- Covers the greased wedge in the middle of a gripper's front face and keeps chips off it.
- Datum: gripper axis and front face; jaws slide along y.
- Opening to cover: a 24 mm round bore in an aluminium body. A seat can be milled round it to suit.
- Jaws: two, each 8 mm wide. They pass through the front face from 8 mm off the axis outward when closed, and move 4.2 mm further out.
- Behind the cover, each jaw has a nose reaching in toward the axis, 2.3 mm below the front face.
- Nothing may stand above the front face, where workpieces come close.
- Bolt heads beside it limit the width across the jaws to 30 mm.
- It comes off for regreasing. No working load, only knocks.
- 1,500 a year.

The noses leave 2.3 mm behind the front face. A 2 mm sheet set flush uses that depth and keeps a 0.3 mm gap. I choose 304 stainless: it resists knocks and needs no coating. The outline is flat, so a laser cuts it without a tool.

- The plate is 28 × 32 mm with 5 mm corners, inside the 30 mm limit and well over the 24 mm bore.
- Two open slots, 9.2 mm wide, start 7.4 mm from the axis. They leave 0.6 mm round each closed jaw. As a jaw moves out, its nose stays behind the slot and covers about half of the gap.
- Four M2.5 countersunk screws sit on a 29 mm circle, 50° from the cross line. Their threads stay 1.25 mm outside the bore, and the heads clear the slots by 1.9 mm.
- The countersinks are 1.35 mm deep, so the heads finish flush and 0.65 mm of straight hole remains.

The model, in CadQuery:

```python
"""Centre cover. Its outer side lies in the gripper's front face, at z = 0 on the gripper's axis; +z points into the gripper."""

from math import cos, radians, sin
import cadquery as cq

JAW_W = 8  # width of each jaw, +0/-0.015
COVER_W, COVER_L, COVER_T, COVER_CORNER = 28, 32, 2, 5
COVER_GAP, COVER_R = 0.6, 1  # round the jaws
SCREW_PCD, SCREW_ANGLE = 29, 50
SCREW_HEAD = 5.6
SCREW_CLEAR = 2.9
JAW_INNER = 8


def crosswise(pcd, angle):
    """Four places on a circle, that angle to each side of the x axis."""
    return [(pcd / 2 * cos(radians(a)), pcd / 2 * sin(radians(a))) for a in (angle, 180 - angle, 180 + angle, -angle)]


SCREW_HOLES = crosswise(SCREW_PCD, SCREW_ANGLE)

slot_y = JAW_INNER - COVER_GAP + COVER_L / 2

cover = (
    cq.Workplane("XY")
    .rect(COVER_W, COVER_L)
    .extrude(COVER_T)
    .edges("|Z")
    .fillet(COVER_CORNER)
)
cover = cover.cut(
    cq.Workplane("XY")
    .pushPoints([(0, slot_y), (0, -slot_y)])
    .rect(JAW_W + 2 * COVER_GAP, COVER_L)
    .extrude(COVER_T)
)
cover = (
    cover.edges("|Z")
    .filter(lambda e: abs(e.Center().x) < JAW_W and abs(e.Center().y) > JAW_INNER)
    .fillet(COVER_R)
)
cover = (
    cover.edges("|Z")
    .filter(lambda e: abs(e.Center().y) < JAW_INNER)
    .fillet(COVER_R / 2)
)

result = (
    cover.faces("<Z")
    .workplane(origin=(0, 0, 0))
    .pushPoints(SCREW_HOLES)
    .cskHole(SCREW_CLEAR, SCREW_HEAD, 90)
)
```
